Four charge lamps on a small board inside a drone have to show at windows in its belly skin. The windows are 4.2 × 2.4 mm with 0.3 mm corners, in a row at 2.6 and 7.8 mm to each side of the middle, through a skin 1.2 mm thick. The board's face lies 6.7 mm behind the skin's inner face, with one lamp behind each window. Two screw bosses, 3.3 mm across, stand between skin and board at 13.1 mm to each side, on the windows' centreline. The piece must fill the windows, stay put when a finger presses on them, and go in from inside before the board does. We need 50,000 a year.

One piece serves all four windows, so there is a single part to place. I mould it in polycarbonate, which passes light and takes a poke. Four keys, 4.04 × 2.24 mm, leave 0.08 mm all round in the windows and end 0.1 mm below the outer face, so they don't catch. They stand on a bar 22.2 × 3.8 × 1.1 mm that lies against the inside of the skin and can't pass through.

At each end of the bar a leg reaches back toward the board and stops 0.05 mm short of it. The board thus traps the guide and backs it up against a finger, with no screw or glue. The legs stand at 10.4 mm from the middle, just inside the two bosses. The keys rise from one side of the bar and the legs from the other, so a plain two-part mould parted under the bar makes it.

The part in FreeCAD (millimetres):

```python
"""Light guide. Four keys on a bar whose legs reach back to just short of the lamps' board.

z runs outward through the skin, whose outer face lies at z = BELLY; the row of windows lies along y = LAMP_Y, with its middle at x = 0.
"""

import math
import FreeCAD as App
import Part
from FreeCAD import Vector

WALL = 1.2
DRAFT = 1
PLAY = 0.1
BELLY = 60.3
LAMP_Y = 24
LAMP_X, LAMP_WINDOW = (-7.8, -2.6, 2.6, 7.8), (4.2, 2.4)
SWITCH_BOARD_Z = 51.6
THIN_BOARD = 0.8


def centred(x, y, w, h, z, inset=0.0):
    """A closed rectangular wire about (x, y) at height z, moved inward by inset."""
    dx, dy = w / 2 - inset, h / 2 - inset
    return Part.makePolygon([
        Vector(x - dx, y - dy, z),
        Vector(x + dx, y - dy, z),
        Vector(x + dx, y + dy, z),
        Vector(x - dx, y + dy, z),
        Vector(x - dx, y - dy, z),
    ])


def slope(angle):
    return math.tan(math.radians(angle))


def block(x, y, w, h, r, z0, z1, inset=0.0):
    """A straight block from z0 to z1 with rounded upright edges, its outline moved inward by inset."""
    solid = Part.Face(centred(x, y, w, h, z0, inset)).extrude(Vector(0, 0, z1 - z0))
    upright = [e for e in solid.Edges if e.BoundBox.ZLength > (z1 - z0) / 2]
    return solid.makeFillet(r - inset, upright)


def prism(x, y, w, h, z0, z1, draft=DRAFT):
    """A rectangle drawn out from z0, where it has its size, to z1, with draft."""
    ends = [centred(x, y, w, h, z0), centred(x, y, w, h, z1, abs(z1 - z0) * slope(draft))]
    return Part.makeLoft(ends, True, True)


board, ceiling = SWITCH_BOARD_Z + THIN_BOARD, BELLY - WALL
bar = block(0, LAMP_Y, 22.2, 3.8, 0.5, ceiling - 1.1, ceiling)
keys = [block(x, LAMP_Y, *LAMP_WINDOW, 0.3, ceiling, BELLY - PLAY, 0.08) for x in LAMP_X]
legs = [prism(x, LAMP_Y, 1.3, 3, ceiling - 1.1, board + 0.05) for x in (-10.4, 10.4)]

result = bar.multiFuse(keys + legs).removeSplitter()
Part.show(result)
```
